- Covers the air opening in the right wall of a controller's head. Fans at the rear draw shop air of up to 45 °C in through it; mains parts lie behind.
- Datum: the wall's outer face (x inward), the nose's front (y), the head's underside (z).
- Opening: z 40 to 192, back to y 424. Its front edge leans from y 159 at the bottom to y 194 at the top.
- The wall has two 3.4 mm holes below the opening: y 225 and 355, z 34. Their inner side can be reached during assembly.
- Roof: upper face at z 208, with M3 nuts at x 16, y 218 and 408.
- Between wall and roof a step leaves room for a bend: from y 191 to 434.5 the wall stops at z 206.5, and the roof starts at x 1.5.
- A 1.5 mm lid lies on the roof from x 27 inward, y 192 to 434. Cover and lid should look like one surface.
- A 12 mm test finger must not pass, and removal must need a tool.
- Yearly need: 200.

Air must pass and fingers must not, so the cover is a slotted sheet: 1.5 mm DC01, laser cut, bent once and powder coated. The laser cuts the slots with the outline, without a punch tool.

- The 101 slots are 20 x 2.5 mm, far too narrow for a 12 mm finger. Together they open 101 x 48.7 mm2 = 49 cm2.
- They are staggered: seven full rows along the top, then one slot a row down each edge. All lie within the wall's opening, so none is blind.
- The single bend lays a 28 mm flange on the roof. It has the lid's thickness and ends 0.5 mm from it, so both lie level.
- Two M3 screws hold the flange. At the foot, two pressed-in studs take nuts inside the head, so the side shows no screw heads and the foot cannot be undone from outside.
- The powder coat leaves the seats of the two flange screws bare, because these screws earth the cover to the roof.
- The front edge leans 13 degrees, as the opening's does.

The model, in build123d:

```python
"""Right vent cover. Origin: the brief's datum, but x points outward."""

from itertools import pairwise
from math import radians, tan
from build123d import *

WIDTH = 328
HALF = WIDTH / 2
SHEET = 1.5
CLEAR = {3: 3.4, 4: 4.5, 5: 5.5, 6: 6.6, 8: 9}  # ISO 273 medium
HEAD_H = 208
COVER_Y, COVER_Z, COVER_LEAN, COVER_R, COVER_LEG = (150, 434), 26, 13, 8, 28
COVER_TOP_Y = COVER_Y[0] + (HEAD_H - SHEET - COVER_Z) * tan(radians(COVER_LEAN))
COVER_STUDS = [(y, COVER_Z + 8) for y in (225, 355)]
VENT, VENT_PITCH, VENT_Y, VENT_Z = (20, 2.5), (29.5, 4.5), 403, 187
VENT_ROWS, VENT_FULL_ROWS, VENT_COLUMNS, VENT_MARGIN = 33, 7, 7, 19
LID_L, LID_Y = COVER_Y[1] - COVER_TOP_Y, (COVER_Y[1] + COVER_TOP_Y) / 2
COVER_SCREWS = (296, 190)


def grid(pitch, at=(0, 0)):
    """The four corners of a hole pattern."""
    return [(at[0] + i * pitch[0] / 2, at[1] + j * pitch[1] / 2) for i in (-1, 1) for j in (-1, 1)]


def bent(*points, t=SHEET):
    """The section of a bent sheet: one face runs through the points, and the metal lies on its left."""
    near = [Vector(p) for p in points]
    ways = [(b - a).normalized() for a, b in pairwise(near)]
    lefts = [Vector(-way.Y, way.X) for way in ways]
    mitres = [lefts[0], *((a + b) / (1 + a.dot(b)) for a, b in pairwise(lefts)), lefts[-1]]
    far = [p + mitre * t for p, mitre in zip(near, mitres)]
    with BuildSketch(mode=Mode.PRIVATE) as section:
        Polygon(*near, *reversed(far), align=None)
        for p, q, (a, b) in zip(near[1:], far[1:], pairwise(ways)):
            outer, inner = (p, q) if a.cross(b).Z > 0 else (q, p)
            fillet(section.vertices().sort_by_distance(inner)[0], t)
            fillet(section.vertices().sort_by_distance(outer)[0], 2 * t)
    return section.sketch


def cover_edge(z):
    """y of the vent cover's leaning front edge."""
    return COVER_Y[0] + (z - COVER_Z) * tan(radians(COVER_LEAN))


def vent_places():
    """Slots in brick bond: full rows along the top, then one a row down each edge."""
    places = []
    for row in range(VENT_ROWS):
        z = VENT_Z - row * VENT_PITCH[1]
        stagger = VENT_PITCH[0] / 2 * (1 - row % 2)
        if row < VENT_FULL_ROWS:
            places += [(VENT_Y - stagger - k * VENT_PITCH[0], z) for k in range(VENT_COLUMNS)]
        else:
            places += [(VENT_Y - stagger, z), (cover_edge(z) + VENT_MARGIN + stagger, z)]
    return places


shoulder = HEAD_H - SHEET
with BuildPart() as cover:
    with BuildSketch(Plane.YZ) as face:
        Polygon((COVER_Y[0], COVER_Z), (COVER_Y[1], COVER_Z), (COVER_Y[1], shoulder), (COVER_TOP_Y, shoulder), align=None)
        fillet(face.vertices().group_by(Axis.Y)[0], COVER_R)
        with Locations(*vent_places()):
            SlotOverall(*VENT, mode=Mode.SUBTRACT)
        with Locations(*COVER_STUDS):
            Circle(3 / 2, mode=Mode.SUBTRACT)
    extrude(amount=SHEET)
    leg = bent((SHEET, shoulder - 1), (SHEET, HEAD_H + SHEET), (SHEET - COVER_LEG, HEAD_H + SHEET))
    extrude(Plane.XZ.offset(-COVER_Y[1]) * leg, LID_L)
    with Locations(*grid(COVER_SCREWS, (-HALF, LID_Y))[2:]):
        Hole(CLEAR[3] / 2)

result = cover.part
```
